A bench instrument for gel electrophoresis needs a cover for the rear half of its top; we build 400 a year. Take the machine's centre as x and y zero, y to the rear, z from the bench. The base's side walls have outer faces at x ±371.7, tapped M3 at y 70 and 230, z 102. Its back wall has its rear face at y 258.5 and its top at z 177, tapped M3 at x -300, 0 and 300, z 165. The front covers end at y 40; their top surface, z = 192 at y 0 and rising 6° rearwards, should carry on. They offer rests at z 186.3 just behind the seam for when someone leans on the cover. A 16 mm exhaust tube leaves at x 326, z 165. A 350 W power supply at x -228, y 140 needs its warm air let out; it runs on mains, and a sloping drip shield above it sheds to the rear what falls in from the top. An M4 earth stud goes on the left side at y 205, z 140. It is wiped with ethanol.

The shape is all flat faces, so I laser-cut and fold it from 1.5 mm steel and powder coat it. The top carries on the 6° slope to y 218. From there a second slope drops to z 185 at the back, which keeps the highest point at 215 mm. The back flange reaches down to z 155 and overlaps the base's wall by 22 mm, enough for the three screws. At the front a lip turns down about 10 mm; it stiffens the long free edge and comes down on the rests under a leaning hand.

Over the supply there are 750 holes of 4.6 mm, 575 in the top and 175 in the slope, too small for a finger. They do let liquid through, so they may sit here only because the drip shield keeps it off the supply. Staggered at 10 mm pitch they leave webs of about 2.5 mm. A notch open at the bottom lets the cover drop over the exhaust tube after the tube is in place.

The model, in FreeCAD:

```python
"""Rear cover."""

import FreeCAD as App
import Part
from FreeCAD import Vector
from math import atan2, cos, degrees, radians, sin, tan

HALF = 375
BACK = 260
SKIRT = 95
TOP_Z, SLOPE = 192, 6
SEAM, FOLD, EAVE = 40, 218, 185
GAP = 0.3
WALL = 3
TOP = App.Placement(Vector(0, 0, TOP_Z), App.Rotation(Vector(1, 0, 0), SLOPE))
VENT_X, VENT_Y, VENT_D, VENT_PITCH = -210, 156, 4.6, 10
T = 1.5
PAINT = 0.2
BASE_X = HALF - WALL - GAP
BASE_BACK = BACK - T
HOOD_X = BASE_X + PAINT
HOOD_SCREWS = [(y, SKIRT + 7) for y in (70, 230)]
BACK_SCREWS = [(x, 165) for x in (-300, 0, 300)]
HOOD_BOND = (205, 140)
STAIN_X, STAIN_Y = 272, -3
HEAD_BACK = 33
AIR_OUT = (54, 175)
AIR_D = 16
EXHAUST_FALL = 2.5
EXHAUST_PORT = (STAIN_X + AIR_OUT[0], AIR_OUT[1] - (BASE_BACK - STAIN_Y - HEAD_BACK) * tan(radians(EXHAUST_FALL)))
# heights along +x and -y
SIDE = App.Placement(Vector(), App.Rotation(Vector(1, 1, 1), 120))
FACE = App.Placement(Vector(), App.Rotation(Vector(1, 0, 0), 90))


def holes(spots, d, z0, z1, plane):
    return [Part.makeCylinder(d / 2, z1 - z0, Vector(x, y, z0)).transformed(plane.toMatrix()) for x, y in spots]


def bent(plane, line, z0, z1, r=T, t=T):
    """Sheet bent along a middle line, with inside radius r."""
    line = [Vector(x, y, z0) for x, y in line]
    ways = [(b - a).normalize() for a, b in zip(line, line[1:])]
    turns = list(zip(line, ways[:1] + ways, ways + ways[-1:]))
    corners = []
    for side in (-1, 1):
        for at, a, b in turns[::-side]:
            offset = Vector(0, 0, side * t / 2).cross(a + b) * (1 / (1 + a.dot(b)))
            corners.append((at + offset, side * a.cross(b).z))

    bends = []
    for i, (corner, inside) in enumerate(corners):
        if not inside:
            bends.append((corner, None, corner))
            continue
        radius = r if inside > 0 else r + t
        before = (corners[i - 1][0] - corner).normalize()
        after = (corners[(i + 1) % len(corners)][0] - corner).normalize()
        half = before.getAngle(after) / 2
        start = corner + before * (radius / tan(half))
        middle = corner + (before + after).normalize() * (radius / sin(half) - radius)
        end = corner + after * (radius / tan(half))
        bends.append((start, middle, end))

    edges = []
    for (start, middle, end), following in zip(bends, bends[1:] + bends[:1]):
        if middle is not None:
            edges.append(Part.Arc(start, middle, end).toShape())
        edges.append(Part.LineSegment(end, following[0]).toShape())
    sheet = Part.Face(Part.Wire(edges)).extrude(Vector(0, 0, z1 - z0))
    return sheet.transformed(plane.toMatrix())


def field(x, y, columns, rows):
    """Staggered vent holes about (x, y)."""
    return [(x + VENT_PITCH * (i + j % 2 / 2 - columns / 2 + 0.25), y + VENT_PITCH / 2 * (j - (rows - 1) / 2)) for j in range(rows) for i in range(columns)]


def exhaust_notch(way):
    """The back wall and the rear cover close round the exhaust tube from below and above."""
    width, height = AIR_D + 1, AIR_D + 8.4
    corner = Vector(EXHAUST_PORT[0] - width / 2, BASE_BACK - T, EXHAUST_PORT[1] + way * 4 - height / 2)
    return Part.makeBox(width, BACK - BASE_BACK + T, height, corner)


mid = TOP * App.Placement(Vector(0, 0, -T / 2), App.Rotation())
front, fold = (SEAM + T) / cos(radians(SLOPE)), FOLD / cos(radians(SLOPE))
lip, nose, ridge, *rim = ((q.y, q.z) for q in (mid.multVec(Vector(0, y, z)) for y, z in ((front, -9), (front, 0), (fold, 0), (front - 1, -2 * T), (fold - 2, -2 * T))))
eave, x = (BACK - T / 2, EAVE), HOOD_X + T / 2
roof = App.Placement(
    Vector(0, (ridge[0] + eave[0]) / 2, (ridge[1] + eave[1]) / 2),
    App.Rotation(Vector(1, 0, 0), degrees(atan2(eave[1] - ridge[1], eave[0] - ridge[0]))),
)

cover = bent(SIDE, [lip, nose, ridge, eave, (eave[0], 155)], T - BASE_X, BASE_X - T)
parts = [bent(mid * FACE, [(-x, -6), (-x, 0), (x, 0), (x, -6)], 2 - fold, -front - 1.5 * T)]
for s in (-1, 1):
    outline = [(rim[0][0], SKIRT), (BACK, SKIRT), (BACK, EAVE), rim[1], rim[0]]
    points = [Vector(s * x - T / 2, y, z) for y, z in outline]
    parts.append(Part.Face(Part.makePolygon(points + points[:1])).extrude(Vector(T, 0, 0)))
cover = cover.multiFuse(parts).removeSplitter()

cuts = holes(field(VENT_X, VENT_Y - 2, 25, 23), VENT_D, -T, T, mid)
cuts += holes(field(VENT_X, 0, 25, 7), VENT_D, -T, T, roof)
cuts += holes(HOOD_SCREWS, 3.4, -HALF, HALF, SIDE)
cuts += holes([HOOD_BOND], 4, -HALF, 0, SIDE)
cuts += holes(BACK_SCREWS, 3.4, -BACK, -BASE_BACK, FACE)
cuts.append(exhaust_notch(-1))

result = cover.cut(cuts).removeSplitter()
Part.show(result)
```
